- Stands a lifting mast on its turning plate. 40 a year.
- Datum: slew axis; x to the rear, in mm.
- Mast above: steel tube with a 6.35 wall, x −50 to 102.4, y ±127. Its rail seats must end up square to the turning plate.
- Turning plate below: M12 threads at (128, ±40), (128, ±100), (−76, ±128), (−122, ±110); 8 mm dowels at (−122, 0), (128, 70).
- On top: rubber buffers with M8 studs at (−126, ±66); a screw bearing's M8 screws at (−84, ±35).
- Two cables, 12.5 and 8 mm, rise near the axis into the tube and twist ±175°.
- A hex key must reach down at (135, 0), through 18 mm.
- Room: x −160 to 184, y ±147.
- Tilting moment 3.2 kN m, mostly to the front.

The foot must weld to the tube and pass 3.2 kN m into the screws. Tilting over the front edge, 273 mm from the rear screws, pulls 3.2 / 0.273 = 11.7 kN, or 2.9 kN per M12. Those screws stand 26 mm behind the tube's wall, so the plate bends with 300 N m: about 21 MPa in 290 × 17 mm of mild steel. The front edge bends it harder: it takes the same 11.7 kN 95 mm ahead of the tube, so 1.1 kN m and about 80 MPa, a third of the steel's yield of 235 MPa.

It is laser-cut with 2 mm to spare. Once it is welded, its underside is milled square to the rail seats, which takes out the welding's pull. The holes follow in a jig, so they fit the finished mast.

The outline, 295 × 290 mm, gives every screw a rim outside the tube and stays inside the room. The cable hole is 90 mm wide and sits 10 mm behind the axis. Centred on it, the hole would run under the tube's front wall.

The part in OpenSCAD (millimetres):

```openscad
// Mast foot.

$fn = 96;

CLEAR_12 = 13.5;
DOWEL_GRIP = 0.02;
SIDES = [-1, 1];
FOOT_BORE = 90;
RING_PCO = 270;
OUTER_ACCESS = 18;
MAST_FOOT_T = 17;  // the foot, and the plate on the mast's upper end: both are milled square to the rails' seats after welding
MAST_SCREWS = [for (p = [[128, 40], [128, 100], [-76, 128], [-122, 110]], s = SIDES) [p.x, s * p.y]];
MAST_DOWELS = [[-122, 0], [128, 70]];
DOWEL_D = 8;
LOWER_BUFFERS = [[-126, -66], [-126, 66]];
SCREW_X = -84;
SUPPORT_SCREW_Y = 35;
eps = 0.5;

function xy(p) = [p.x, p.y];
function unit(v) = v / norm(v);

// The centre of the arc with radius r that rounds corner p between its neighbours a and b.
function arc_centre(a, p, b, r) =
    let (u = unit(a - p), v = unit(b - p))
    p + (u + v) * r / abs(cross(u, v));

// An outline's points for y > 0, and back along their mirror image.
function mirrored(half) =
    concat(half, [for (i = [len(half) - 1 : -1 : 0]) [half[i].x, -half[i].y, half[i].z]]);

// A convex area through the points; the third number rounds that corner.
module outline(points) {
    n = len(points);
    hull()
        for (i = [0 : n - 1])
            translate(arc_centre(xy(points[(i + n - 1) % n]), xy(points[i]), xy(points[(i + 1) % n]), points[i].z))
                circle(r = points[i].z);
}

module drill(points, d, depth) {
    for (p = points)
        translate([p.x, p.y, MAST_FOOT_T - depth - eps])
            cylinder(d = d, h = depth + 2 * eps);
}

difference() {
    linear_extrude(MAST_FOOT_T)
        outline(mirrored([[-145, 145, 15], [105, 145, 20], [150, 118, 15]]));
    drill([[10, 0]], FOOT_BORE, MAST_FOOT_T);
    drill([[RING_PCO / 2, 0]], OUTER_ACCESS, MAST_FOOT_T);
    drill(MAST_SCREWS, CLEAR_12, MAST_FOOT_T);
    drill(MAST_DOWELS, DOWEL_D + DOWEL_GRIP, MAST_FOOT_T);
    drill(concat(LOWER_BUFFERS, [for (s = SIDES) [SCREW_X, s * SUPPORT_SCREW_Y]]), 8, MAST_FOOT_T);
}
```
